The servo that tilts a robot's head drives a belt upward and has to slide a little to tension it. This piece joins the servo to the arm. Datum: the servo's output axis.

- Servo: case 20 x 40.4 mm, centred 10.1 mm below the axis. Its ears, 2.5 mm thick, have four holes at 10 x 49.5 mm about the same centre; screws M3 x 6 come from inboard.
- Arm: a 3 mm plate outboard, with upright slots for M4 studs 20 mm ahead of the axis, one 8 mm above it and one 30 below. The studs come from outboard and reach 4.2 mm past the plate.
- A column's front face lies 18 mm behind the axis, beside this piece.
- No room for nuts or a spanner inboard.
- Belt pull: 95 N upward.
- 1,000 a year.

With no room for nuts, this piece has to be the nut for all six fixings. I make it a flat plate of aluminium 5052, 4 mm thick. That gives the M4 studs more than five turns of thread and takes the 3.5 mm of M3 screw that the ears leave over. It is laser-cut, tapped and tumbled.

The window is 20.6 x 41 mm, 0.3 mm clear of the case all round, so the plate locates the servo closely while the ears carry it.

The outline is 43 x 62 mm and sits 6 mm forward of the case's centre, because the clamping studs are in front. Its rear edge is 15.5 mm behind the axis, 2.5 mm short of the column.

Belt pull is held by friction against the arm. Two studs tightened to 1 kN each, at a friction of 0.15 on the plate, hold 150 N each. The belt's taut side runs up to 30.5 mm behind them, 20 to the axis and 10.5 for the pulley's radius, so its 95 N also twists the seat. With the studs 38 mm apart, each takes 48 N upward and 76 N sideways, together 90 N, and the seat holds. Slackened, they let the seat slide in the arm's slots.

CAD program (CadQuery, mm):

```python
"""Servo seat, in the robot's axes: x outboard from the seat's inboard face, y to the back, z up.

The servo's output axis lies at y = -14, z = 692.5.
"""

import math
import cadquery as cq

PIVOT_Y = 24
PIVOT_Z = 862
SEAT_T = 4
BELT_CENTRES, SERVO_Y = 173.7, -14
SERVO_Z = PIVOT_Z - math.sqrt(BELT_CENTRES**2 - (PIVOT_Y - SERVO_Y) ** 2)
SERVO_CASE, SERVO_OFFSET, SERVO_EARS = (40.4, 20), 10.1, (49.5, 10)
SEAT_SCREWS = [(-20, 8), (-20, -30)]  # from the servo's axis: toward the back, up


def corners(pitch, centre=(0, 0)):
    return [(centre[0] + i * pitch[0] / 2, centre[1] + j * pitch[1] / 2) for i in (-1, 1) for j in (-1, 1)]


SERVO_SCREWS = corners(SERVO_EARS[::-1], (SERVO_Y, SERVO_Z - SERVO_OFFSET))
SEAT_SPOTS = [(SERVO_Y + y, SERVO_Z + z) for y, z in SEAT_SCREWS]

plate = (
    cq.Workplane("YZ")
    .center(SERVO_Y - 6, SERVO_Z - SERVO_OFFSET)
    .rect(43, 62)
    .extrude(SEAT_T)
    .edges("|X")
    .fillet(4)
)
window = (
    cq.Workplane("YZ")
    .center(SERVO_Y, SERVO_Z - SERVO_OFFSET)
    .rect(SERVO_CASE[1] + 0.6, SERVO_CASE[0] + 0.6)
    .extrude(SEAT_T)
    .edges("|X")
    .fillet(0.5)
)
servo_holes = cq.Workplane("YZ").pushPoints(SERVO_SCREWS).circle(3 / 2).extrude(SEAT_T)  # M3
seat_holes = cq.Workplane("YZ").pushPoints(SEAT_SPOTS).circle(4 / 2).extrude(SEAT_T)  # M4

result = plate.cut(window).cut(servo_holes).cut(seat_holes)
```
